Design the stationary shaft that holds the pulley end of a conveyor roller against a side plate 2 to 6 mm thick, by an M8 x 16 screw through the plate, tightened to 10 N m. Going into the roller from the plate's inner face, the pulley begins at 5.5 mm with a 22 mm hole, two 15 x 32 x 9 mm ball bearings fill 11 to 29 mm, a 12 x 28 x 8 mm bearing lies from 48.5 to 56.5 mm, and a rotating hub leaves room up to 68.5 mm; all three inner rings must stay in place. The fitter holds the shaft with a 5 mm thick spanner between pulley and plate. Goods load it with 510 N at 20 mm from the plate and belts with 300 N at 18 mm, at right angles to each other, in dust and splashes, and 50,000 are made a year.

What decides this shaft is its joint with the plate, which sees √((510 × 0.020)² + (300 × 0.018)²) = 11.5 N m. At 10 N m the screw clamps with 10 / (0.2 × 0.008) = 6.2 kN. On a 13 mm face with an 8 mm hole, this keeps the joint closed up to 6.2 × (13² + 8²) / (8 × 13) = 14 N m.

The nose is therefore a hexagon 13 mm across flats, which also takes the spanner. Bored for M8, it sees about 32 × 11,500 × 13 / (π × (13⁴ - 8⁴)) = 62 MPa, which C45 carries easily. The thread is 18 mm deep, as the screw enters 14 mm through the thinnest plate.

A 20 mm collar stops the bearing pair and passes the pulley's hole with a 1 mm gap. The step from 15 to 12 mm stops the small bearing. A circlip groove inboard of each holds them there.

The shaft is turned from bar, with all three seats in one chucking so that the bearings line up, then blackened.

CAD program (OpenSCAD, mm):

```openscad
// Stub shaft. Its z runs from the inner end to the plate's inner face, at STUB_L.
// A size that ends in _X is a place along the roller, from the tube's far end.

$fn = 96;
eps = 0.01;

LEAD = 0.5;
// ISO 15, 6002
BIG_ID = 15;
BIG_W = 9;
// ISO 15, 6001
MID_ID = 12;
MID_W = 8;
// about k6
BIG_JOURNAL = BIG_ID + 0.005;
MID_JOURNAL = MID_ID + 0.005;
// DIN 471: groove
BIG_CLIP_D = 14.3;
MID_CLIP_D = 11.5;
CLIP_SLOT = 1.1;
SCREW_D = 8;
TUBE_L = 260;
PULLEY_L = 30;
PULLEY_SPIGOT = 21;
PULLEY_LIP = 5.5;
STUB_X = 236;
STUB_L = 59.5;
STUB_NOSE_D = 14.5;
STUB_COLLAR_D = 20;
STUB_COLLAR_L = 2.5;
STUB_AF = 13;  // a flat spanner 5 thick (DIN 894) goes between pulley and frame
STUB_THREAD_L = 18;
STUB_DRILL_D = 6.8;
STUB_DRILL_L = 22;
INBOARD_X = TUBE_L - PULLEY_SPIGOT;
PAIR_X = TUBE_L + PULLEY_L - PULLEY_LIP - 2 * BIG_W;

inboard = INBOARD_X - STUB_X;
pair = PAIR_X - STUB_X;
collar = pair + 2 * BIG_W;

// A round length of the shaft.
module rod(d, start, end) {
    translate([0, 0, start])
        cylinder(d = d, h = end - start);
}

// A round length with its rim chamfered at the tip, which may be either end.
module lead_rod(d, tip, root) {
    rotate_extrude()
        polygon([
            [0, tip],
            [d / 2 - LEAD, tip],
            [d / 2, tip + sign(root - tip) * LEAD],
            [d / 2, root],
            [0, root]
        ]);
}

module hexagon(flats, start, end) {
    translate([0, 0, start])
        cylinder(d = flats / cos(30), h = end - start, $fn = 6);
}

// The ring to cut away for a clip.
module clip_groove(d, groove_d, start) {
    difference() {
        rod(d + 1, start, start + CLIP_SLOT);
        rod(groove_d, start - eps, start + CLIP_SLOT + eps);
    }
}

difference() {
    union() {
        intersection() {
            lead_rod(STUB_NOSE_D, STUB_L, collar);
            hexagon(STUB_AF, collar - eps, STUB_L + eps);
        }
        lead_rod(MID_JOURNAL, 0, inboard + MID_W);
        lead_rod(BIG_JOURNAL, inboard + MID_W, collar);
        rod(STUB_COLLAR_D, collar, collar + STUB_COLLAR_L);
    }
    clip_groove(MID_ID, MID_CLIP_D, inboard - CLIP_SLOT);
    clip_groove(BIG_ID, BIG_CLIP_D, pair - CLIP_SLOT);
    rod(STUB_DRILL_D, STUB_L - STUB_DRILL_L, STUB_L + eps);
    rod(SCREW_D, STUB_L - STUB_THREAD_L, STUB_L + eps);  // ISO 261 M8
}
```
